Each cupboard of a TV stand is closed by a grey door that lies over the case front, 2 mm off it on bumpers, and is opened with the fingertips, with nothing standing proud of its face. From the case's outer side, the door may reach 469.5 mm inward, to the far face of a divider; the case is 350 mm high with 20 mm corner radii. Two concealed hinges, 100 mm above and below mid-height, have cups 35 mm across and 11.5 mm deep centred 21.5 mm from the outer side, and 4x16 screws through 2 mm flanges, 48 mm apart and 6 mm further in. Needed: 20,000 a year.

With no handle allowed, the grip goes into the board. A recess 242 mm tall and 20 mm wide opens at the inner edge, 14 mm deep. Below a 3 mm lip its wall leans back 30 degrees, so the fingertips hook behind it. The open side lets the undercutting tool in.

The door is 18 mm MDF, which leaves 4 mm behind the recess and 6 mm behind the hinge cups. MDF routes cleanly and takes paint on its edges; the front edges are rounded 2 mm so that the sprayed coat holds there. The cup bores are 35.2 mm across and 12 mm deep, with room for paint.

At 469 x 348 mm with 20 mm corners, the door follows the case and stays 1 mm inside it above and below. It is symmetric about mid-height, so one door fits either side when turned upside down.

The part in CadQuery (millimetres):

```python
"""Door. Face up, with the hinged edge at x = 0."""

from math import radians, tan
import cadquery as cq

CORNER_R = 20
DOOR_W, DOOR_H, EDGE_R = 469, 348, 2
DOOR_T = 18
PULL_W, PULL_H, PULL_R = 20, 242, 15
PULL_DEPTH, PULL_LIP, PULL_SLOPE = 14, 3, 30  # the wall leans back under the lip, for the fingertips
HOLE_SPARE = 1  # depth under a screw
FITTING_SCREW_LENGTH, FITTING_SCREW_PILOT = 16, 2.8
HINGE_Z = 100
CUP_X = 21.5
PLATE_T = 2
CUP_BORE, CUP_BORE_DEPTH = 35.2, 12  # with room for the paint
CUP_SCREW_X = CUP_X + 6
CUP_SCREW_PITCH = 48
PULL_UNDERCUT = (PULL_DEPTH - PULL_LIP) * tan(radians(PULL_SLOPE))
BOTH = (-1, 1)


def pair(pitch, middle=0):
    return middle - pitch / 2, middle + pitch / 2


def rounded_rect(width, height, radius):
    return cq.Sketch().rect(width, height).vertices().fillet(radius)


CUP_POINTS = [(CUP_X, s * HINGE_Z) for s in BOTH]
CUP_SCREW_POINTS = [(CUP_SCREW_X, y) for s in BOTH for y in pair(CUP_SCREW_PITCH, s * HINGE_Z)]

pull = (
    cq.Workplane("XY", origin=(DOOR_W, 0, 0))
    .placeSketch(rounded_rect(2 * PULL_W, PULL_H, PULL_R))
    .extrude(-PULL_DEPTH)
)
undercut = (
    cq.Workplane("XY", origin=(DOOR_W, 0, -PULL_DEPTH))
    .placeSketch(rounded_rect(2 * (PULL_W + PULL_UNDERCUT), PULL_H + 2 * PULL_UNDERCUT, PULL_R + PULL_UNDERCUT))
    .extrude(PULL_DEPTH, taper=PULL_SLOPE)
)

door = (
    cq.Workplane("XY", origin=(DOOR_W / 2, 0, 0))
    .placeSketch(rounded_rect(DOOR_W, DOOR_H, CORNER_R))
    .extrude(-DOOR_T)
    .cut(pull)
    .faces(">Z")
    .edges()
    .fillet(EDGE_R)
    .cut(undercut)
)

# hinge cups and hinge screw pilots, bored from the back
back = cq.Workplane("XY", origin=(0, 0, -DOOR_T))
door = (
    door.copyWorkplane(back)
    .pushPoints(CUP_POINTS)
    .circle(CUP_BORE / 2)
    .cutBlind(CUP_BORE_DEPTH)
    .copyWorkplane(back)
    .pushPoints(CUP_SCREW_POINTS)
    .circle(FITTING_SCREW_PILOT / 2)
    .cutBlind(FITTING_SCREW_LENGTH - PLATE_T + HOLE_SPARE)
)

result = door
```
